Please design the upright plate that hangs a sweeper's drive axle under its frame. Two stand on each side, 66 mm ahead of and behind the axle line, so we need 400 a year.

Heights are from the road, widths from the machine's centreline. The frame rail is a box tube with its inner face at 402 mm, its underside at 380 and its top at 440. It is 40 wide. The axle's mounting pad is a steel plate from 298 to 362 mm out, with its upper face at 222. Two 3 mm webs will join each pair of plates into a closed box, set 5 mm in from your inner and outer edges.

The tyre is 340 mm across, turns about a line 170 mm up, and has its inner face at 372. It must never touch.

Each side carries up to 7 kN upward in a kerb knock, shared by its two plates. Expect road salt and spray.

The pad lies inboard of the rail, so the plate has to carry its load sideways as well as up. I cut it from 8 mm S235 by laser; it is flat and gets welded and coated with the frame.

The lower part is a leg from 305 to 358 mm out. That lands on the pad with room for a weld and leaves 14 mm to the tyre. Above the tyre the outer edge turns outward at 352 mm and runs under the rail to 436. The plate therefore bears on the rail's underside and also stands against its inner face up to 434, so two weld lines share the moment.

Beside the rail the plate is 76 mm deep. Half of 7 kN acts about 71 mm inboard of it: 3,500 × 71 / (8 × 76² / 6) = 32 MPa, before the webs help. A 15 mm radius eases the inner corner over the tyre.

CAD program (CadQuery, mm):

```python
"""Axle gusset, drawn lying flat: x is the distance out from the machine's centreline, y the height above the road, z the thickness."""

import cadquery as cq

HEAVY = (60, 40, 3)
RAIL_Y = 422
RAIL_Z = 410
INSIDE = RAIL_Y - HEAVY[1] / 2  # half of the room between the rails
DECK_Z = RAIL_Z + HEAVY[0] / 2
PAD_Z = 212
PAD_T = 10
HANGER_Y = (305, 358)
GUSSET_T = 8

(inner, outer), low, under, top = HANGER_Y, PAD_Z + PAD_T, RAIL_Z - HEAVY[0] / 2, DECK_Z - 6

result = (
    cq.Workplane("XY")
    .polyline([
        (inner, low),
        (outer, low),
        (outer, 352),
        (INSIDE + 34, 362),
        (INSIDE + 34, under),
        (INSIDE, under),
        (INSIDE, top),
        (inner, top),
    ])
    .close()
    .extrude(GUSSET_T)
    .edges("|Z")
    .edges(cq.selectors.NearestToPointSelector((outer, 352, GUSSET_T / 2)))
    .fillet(15)
    .edges("|Z")
    .edges(cq.selectors.NearestToPointSelector((inner, top, GUSSET_T / 2)))
    .fillet(10)
)
```
